- Inner core of a drone's left wing; passes the wing's bending to the fuselage's cross tube.
- Datum: root leading edge; x outboard, y aft, z up.
- Skins: 1.08 thick, section 13% thick, chord 224 at the root and 197 at x 294.
- Spar: 12 tube from x 50, y 41, z 4, running outward 3° forward.
- Cross tube's sleeve: 18 diameter, to x 178, at y 67, z 8, falling 1.25°.
- Rear tube: 8 diameter, 48 deep, y 152, z 6.
- Plug: 34 × 10 at y 106, z 9.
- Lock: 5 mm pin at y 40, z 8, to x 32, with a collar 8 in diameter and 3.5 long at the root; sprung catch plate 14 × 2 at x 24, worked from above under a 46 × 20 cover.
- Controller pocket from below: 105 × 81 at x 235, y 90, 4 deep.
- Next frame: x 294.5, with a 3 mm peg at y 115, z 5.
- Load: 125 N upward at x 525.
- 100 a year.

The spar and the cross tube's sleeve lie side by side, so something solid must pass bending between them. With the latch, plug and skin supports added, that is one sintered PA12 piece, which needs no tool.

A solid bridge 10 mm thick joins the two tubes from x 51 to 179. At each end both tubes sit in collars 24 mm long, whose middles are 104 mm apart. The outer spar collar takes 125 × 462 / 104 = 555 N, or 1.9 MPa over 12 × 24 mm. The ribs at the bridge's ends are 5 mm thick; the others are 2 mm.

Four slotted webs, 2 mm thick, hold the skins against buckling. Windows in the ribs pass the leads. Tube bores leave 0.1 mm all round: glue room for the spar and the sleeve, play for the rear tube, which slides.

The latch sits in a solid housing with a stepped seat for its cover, a slot for the catch and a bore for its spring. The outer end has a hole for the next frame's peg.

CAD program (CadQuery, mm):

```python
"""Left root block, drawn from the root's leading edge.

The cross tube, rear tube, plug, latch and boom are placed from the aircraft's origin; IN_WING brings them into the wing's frame.
"""

import math
import cadquery as cq

GLUE = 0.1  # bond line
PLAY = 0.3  # round covers, and between sintered faces that move
INSERT_M3 = 4
POWDER_D = 4.4  # holes that let the powder out of sintered hollows
SKIN_GLUE = 0.18  # bond line on the free side of formed sheet
ROOT_X, ROOT_Y, ROOT_Z = 85, -64, 226
DIHEDRAL, INCIDENCE, SWEEP = 1.25, 2, -2.8
ROOT_CHORD, TIP_CHORD, PANEL = 224, 128, 1050
THICK, CAMBER, EDGE = 0.13, 0.03, 0.7  # section; half thickness of the trailing edge
SKIN = 1.08  # formed from 1.2 sheet
JOINER_Y = 3
JOINER_Z = 232
JOINER_D = 16
JOINER_L = 526
SLEEVE_D = 18
REAR_JOINER_Y, REAR_JOINER_Z, REAR_JOINER_D, REAR_JOINER_L = 88, 226.5, 8, 266
SPAR_D = 12
SPAR_ROOT = (50, 0.2)
SPAR_END = (1030, 0.3)
ROOT_BLOCK_L, BRIDGE_END, BRIDGE_T, BRIDGE_COLLAR = 52, 180, 10, 24  # a solid bridge passes the wing's bending from the spar to the joiner's sleeve
JOINER_RIB = 5
BLOCK_RIB = 3
RIB_T = 2
ROOT_RIB, ROOT_WEBS = 114, (14, 48, 90, 132)  # x of the root block's middle rib and y of its webs
WEB_T, WEB_FLANGE, WEB_POST, WEB_PITCH = 2, 4, 5, 28  # slots in the webs
NOSE_STRIP, PEG_D, PEG_SHARE = 5, 3, 0.655  # backs the skins' seam; a peg clocks each frame on the one before
PLUG_Y = 42
PLUG_Z = 231
PLUG_W = 34
PLUG_H = 10
LATCH_X, LATCH_Y, LATCH_Z, LATCH_TILT = 109, -25, 243, 4
LATCH_L = 46
LATCH_W = 20
LATCH_T = 3
LATCH_SCREW = 17
BUTTON_L = 16
BUTTON_W = 10
PIN_D = 5
PIN_Z = -10.6
LATCH_TRAVEL = 1.8
CATCH_W, CATCH_T, CATCH_LOW, LATCH_FLOOR = 14, 2, -14, -21
BAY_X = 235
BAY_Y = 90
BAY_L = 96
BAY_W = 72
BOOM_X = 400
BOOM_Z = 213.5
BOOM_BOLT_X = 15.5
BOOM_BOLT_Y = (-18, 70)
FOOT = (True, True, False)


def pos(x, y, z):
    return cq.Location(cq.Vector(x, y, z))


def turn(axis, angle):
    return cq.Location(cq.Vector(0, 0, 0), cq.Vector(*axis), angle)


ALONG_X = turn((0, 1, 0), 90)


def on(frame):
    """A workplane on a frame."""
    return cq.Workplane(cq.Plane(frame))


def slab(x=(-2000, 2000), y=(-2000, 2000), z=(-2000, 2000)):
    return cq.Workplane().box(x[1] - x[0], y[1] - y[0], z[1] - z[0], centered=False).translate((x[0], y[0], z[0]))


def ordinate(share, side, depth):
    """Height of the upper (side 1) or lower (-1) surface of a NACA four-digit section at a share of its chord."""
    half = 5 * THICK * (0.2969 * math.sqrt(share) - 0.126 * share - 0.3516 * share ** 2 + 0.2843 * share ** 3 - 0.1036 * share ** 4)
    return depth * (4 * CAMBER * share * (1 - share) + side * half) + side * EDGE * share


def surface(lead, trail, depth, side, wall=0, last=1, count=16):
    """Points y, z of one surface, from the leading edge to the last share of the chord, wall inside it."""
    at = lambda share: cq.Vector(lead + (trail - lead) * share, ordinate(share, side, depth), 0)
    points = [(lead + wall, 0)]
    for k in range(1, count + 1):
        share = last * (1 - math.cos(k * math.pi / 2 / count))
        way = (at(share * 1.001) - at(share * 0.999)).normalized()
        points.append((at(share).x + side * wall * way.y, at(share).y - side * wall * way.x))
    return points


def foil(x, lead, trail, depth, wall=0, last=1):
    """The closed section of a wing or tail at x."""
    upper, lower = (surface(lead, trail, depth, side, wall, last) for side in (1, -1))
    points = [cq.Vector(x, y, z) for y, z in upper[::-1] + lower[1:]]
    return cq.Wire.assembleEdges([
        cq.Edge.makeSpline(points, parameters=list(range(len(points)))),
        cq.Edge.makeLine(points[-1], points[0]),
    ])


def wing_edges(x):
    """Leading edge, trailing edge and chord of the wing at x."""
    lead, chord = x * math.tan(math.radians(SWEEP)), ROOT_CHORD + (TIP_CHORD - ROOT_CHORD) * x / PANEL
    return lead, lead + chord, chord


def wing_point(x, share, side=0):
    """A point on the upper (side 1) or lower (-1) surface, or midway between them (0)."""
    lead, _, chord = wing_edges(x)
    return cq.Vector(x, lead + share * chord, (ordinate(share, 1, chord) * (1 + side) + ordinate(share, -1, chord) * (1 - side)) / 2)


def wing_at(x, y, side=0):
    lead, _, chord = wing_edges(x)
    return wing_point(x, (y - lead) / chord, side)


def wing_core():
    """The room between the skins, less the bond line."""
    sections = [foil(x, *wing_edges(x), SKIN + SKIN_GLUE, 0.86) for x in (-20, PANEL + 20)]
    return cq.Workplane(obj=cq.Solid.makeLoft(sections, True))


def under_wing(x, y):
    """A frame on the wing's lower surface, with z into the wing."""
    up = (wing_at(x + 20, y, -1) - wing_at(x - 20, y, -1)).cross(wing_at(x, y + 20, -1) - wing_at(x, y - 20, -1)).normalized()
    return cq.Location(cq.Plane(wing_at(x, y, -1), cq.Vector(0, 1, 0).cross(up), up))


WING = pos(ROOT_X, ROOT_Y, ROOT_Z) * turn((0, 1, 0), -DIHEDRAL) * turn((1, 0, 0), -INCIDENCE)
IN_WING = WING.inverse
BOOM = pos(BOOM_X, 0, BOOM_Z)
BOOM_RIBS = [round((IN_WING * BOOM * pos(side * (BOOM_BOLT_X + 4), BOOM_BOLT_Y[0], 0)).toTuple()[0][0] + 0.5) for side in (-1, 1)]  # ribs of the next frame, beside the bosses of the bolts that hold the rotor boom
LATCH = pos(LATCH_X, LATCH_Y, LATCH_Z) * turn((1, 0, 0), LATCH_TILT)
LATCH_SCREWS = [(side * LATCH_SCREW, 0) for side in (1, -1)]
PIN_REACH = LATCH_X - ROOT_X + PLAY
LATCH_PIN = LATCH * pos(-PIN_REACH, 0, PIN_Z) * ALONG_X  # at its shoulder, on the fuselage's side
PIN_COLLAR = (8, 3.5)
PLUG = pos(ROOT_X - 0.2, PLUG_Y, PLUG_Z)
JOINER = pos(0, JOINER_Y, JOINER_Z) * ALONG_X
REAR_JOINER = pos(0, REAR_JOINER_Y, REAR_JOINER_Z) * ALONG_X
SLEEVE_TO = JOINER_L / 2 + 0.2
SPAR_WAY = wing_point(*SPAR_END) - wing_point(*SPAR_ROOT)
SPAR = cq.Location(cq.Plane(wing_point(*SPAR_ROOT), cq.Vector(0, 1, 0).cross(SPAR_WAY), SPAR_WAY))
BAY = under_wing(BAY_X, BAY_Y)


def crossing(line, x):
    """Where the z axis of a frame in the wing passes station x: y and z."""
    plane = cq.Plane(line)
    point = plane.origin + plane.zDir * ((x - plane.origin.x) / plane.zDir.x)
    return point.y, point.z


def lightening(x, first, last, margin=3):
    """A window in a rib at x, between two shares of the chord."""
    shares = [first + (last - first) * k / 2 for k in range(3)]
    inset = SKIN + margin
    corners = [wing_point(x, share, side) - cq.Vector(0, 0, side * inset) for side, row in ((-1, shares), (1, shares[::-1])) for share in row]
    outline = [(p.y, p.z) for p in corners]
    return cq.Sketch().polygon(outline + outline[:1]).vertices("<X or >X").fillet(2)


def rib(x, thick, window):
    """A rib with a window for the leads, before it is trimmed to the skins."""
    opening = cq.Workplane("YZ", origin=(x, 0, 0)).placeSketch(lightening(x, *window)).extrude(thick, both=True)
    return slab((x - thick / 2, x + thick / 2), (-100, 250), (-30, 30)).cut(opening)


def web(start, end, y):
    """A slotted web at y between two stations, before it is trimmed to the skins."""
    run = end - start
    count = round(run / WEB_PITCH)
    part = slab((start, end), (y - WEB_T / 2, y + WEB_T / 2), (-30, 30))
    for k in range(count):
        x = start + run * (k + 0.5) / count
        low, high = (wing_at(x, y, side).z for side in (-1, 1))
        part = part.cut(
            cq.Workplane("XZ", origin=(x, y, (low + high) / 2))
            .slot2D(run / count - WEB_POST, round(high - low - 2 * (SKIN + WEB_FLANGE)))
            .extrude(WEB_T, both=True)
        )
    return part


def nose_strip(start, end):
    back = [(x, wing_edges(x)[0] + NOSE_STRIP) for x in (end, start)]
    return cq.Workplane().polyline([(start, -100), (end, -100), *back]).close().extrude(30, both=True)


def cone(frame, bottom, top, height):
    return cq.Workplane(obj=cq.Solid.makeCone(bottom, top, height).moved(frame))


def on_spar(x):
    return SPAR * pos(0, 0, (x - SPAR_ROOT[0]) / SPAR_WAY.normalized().x)


def peg(x):
    """Where the frames that meet at x are clocked, with z outboard."""
    return cq.Location(wing_point(x, PEG_SHARE)) * ALONG_X


def make_left_root_block():
    latch, sleeve, end = IN_WING * LATCH, IN_WING * JOINER, BOOM_RIBS[0] - BLOCK_RIB / 2 - GLUE
    pin, rear, plug = IN_WING * LATCH_PIN, IN_WING * REAR_JOINER, IN_WING * PLUG
    ribs = ((ROOT_BLOCK_L - JOINER_RIB / 2, JOINER_RIB), (ROOT_RIB, RIB_T), (BRIDGE_END - JOINER_RIB / 2, JOINER_RIB), (end - RIB_T / 2, RIB_T))
    bridge = (ROOT_BLOCK_L - 1, BRIDGE_END - 1)

    frame = cq.Workplane().add(nose_strip(0, end))
    for x, thick in ribs:
        frame.add(rib(x, thick, (0.42, 0.62) if x < BAY_X else (0.36, 0.62)))
    block = slab((0, 2.5)).union(frame)

    webs = cq.Workplane()
    for (a, _), (b, _) in zip(ribs, ribs[1:]):
        for y in ROOT_WEBS:
            webs.add(web(a, b, y))
    block = block.union(webs)

    plan = [(x, crossing(SPAR, x)[0]) for x in bridge] + [(x, crossing(sleeve, x)[0]) for x in bridge[::-1]]
    block = block.union(
        cq.Workplane("XY", origin=(0, 0, crossing(SPAR, ROOT_RIB)[1])).polyline(plan).close().extrude(BRIDGE_T / 2, both=True)
    )
    for x in (bridge[0], bridge[1] - BRIDGE_COLLAR):
        block = block.union(on(on_spar(x)).circle(SPAR_D / 2 + 2).extrude(BRIDGE_COLLAR))
        block = block.union(on(sleeve * pos(0, 0, ROOT_X + x)).circle(SLEEVE_D / 2 + 3).extrude(BRIDGE_COLLAR))

    block = (
        block
        .union(on(latch).box(LATCH_L + 12, LATCH_W + 5, 2 * LATCH_T + 3))
        .union(on(latch).box(LATCH_L + 12, 8.4, 29))
        .union(on(latch).box(9, CATCH_W + 4, 50))
        .union(on(pin).circle(PIN_COLLAR[0] / 2 + 2).extrude(PIN_COLLAR[1] + 3))
        .union(on(rear * pos(0, 0, ROOT_X - 1)).circle(REAR_JOINER_D / 2 + 1.5).extrude(ROOT_BLOCK_L))
        .union(on(plug * pos(5, 0, 0)).box(12, PLUG_W + 4, PLUG_H + 4))
        .intersect(wing_core().intersect(slab((0, end))))
    )

    latch_room = (
        on(latch * pos(-5, 0, -LATCH_T)).box(LATCH_L + 10 + 2 * PLAY, LATCH_W + 2 * PLAY, 10, centered=FOOT)  # seat of the cover
        .union(on(latch).rect(BUTTON_L + 1, BUTTON_W + 1).extrude(-(LATCH_T + LATCH_TRAVEL + 0.5)))
        .union(on(latch).rect(CATCH_T + 0.4, CATCH_W + 0.4).extrude(-(LATCH_TRAVEL - CATCH_LOW)))
        .union(on(latch).circle(3.1).extrude(LATCH_FLOOR))
        .union(on(latch).pushPoints(LATCH_SCREWS).circle(INSERT_M3 / 2).extrude(-(LATCH_T + 3.7)))
    )
    pin_room = (
        on(pin).circle(PIN_D / 2 + 0.15).extrude(PIN_REACH + 10)
        .union(on(pin).circle(PIN_COLLAR[0] / 2 + 0.4).extrude(PIN_COLLAR[1] + 0.4))
        .union(cone(pin * pos(0, 0, PIN_COLLAR[1] + 0.4), PIN_COLLAR[0] / 2 + 0.4, PIN_D / 2, 1.8))
    )
    spar_room = on(SPAR).circle(SPAR_D / 2 + GLUE).extrude(end)
    for x in (BRIDGE_END, end):
        spar_room = spar_room.union(cone(on_spar(x) * pos(0, 0, -0.8), SPAR_D / 2 - 0.2, SPAR_D / 2 + 1.4, 1.6))  # lead-in
    sleeve_room = (
        on(sleeve).circle(SLEEVE_D / 2 + GLUE).extrude(SLEEVE_TO)
        .union(on(sleeve).circle(JOINER_D / 2 + PLAY).extrude(ROOT_X + BRIDGE_END + 1))
    )
    rear_room = (
        on(rear).circle(REAR_JOINER_D / 2 + GLUE).extrude(REAR_JOINER_L / 2 + 0.2)
        .union(on(rear).circle(POWDER_D / 2).extrude(ROOT_X + ROOT_BLOCK_L + 2))
        .union(cone(rear * pos(0, 0, ROOT_X - 0.8), REAR_JOINER_D / 2 + 1.6, REAR_JOINER_D / 2, 1.6))
    )
    return (
        block
        .cut(latch_room)
        .cut(pin_room)
        .cut(spar_room)
        .cut(sleeve_room)
        .cut(on(BAY).box(BAY_L + 9, BAY_W + 9, 8.4))  # room of the controllers' frame
        .cut(on(peg(end)).circle(PEG_D / 2 + GLUE).extrude(RIB_T + 0.5, both=True))
        .cut(rear_room)
        .cut(on(plug).box(30, PLUG_W + 2 * GLUE, PLUG_H + 2 * GLUE))
    )


result = make_left_root_block()
```
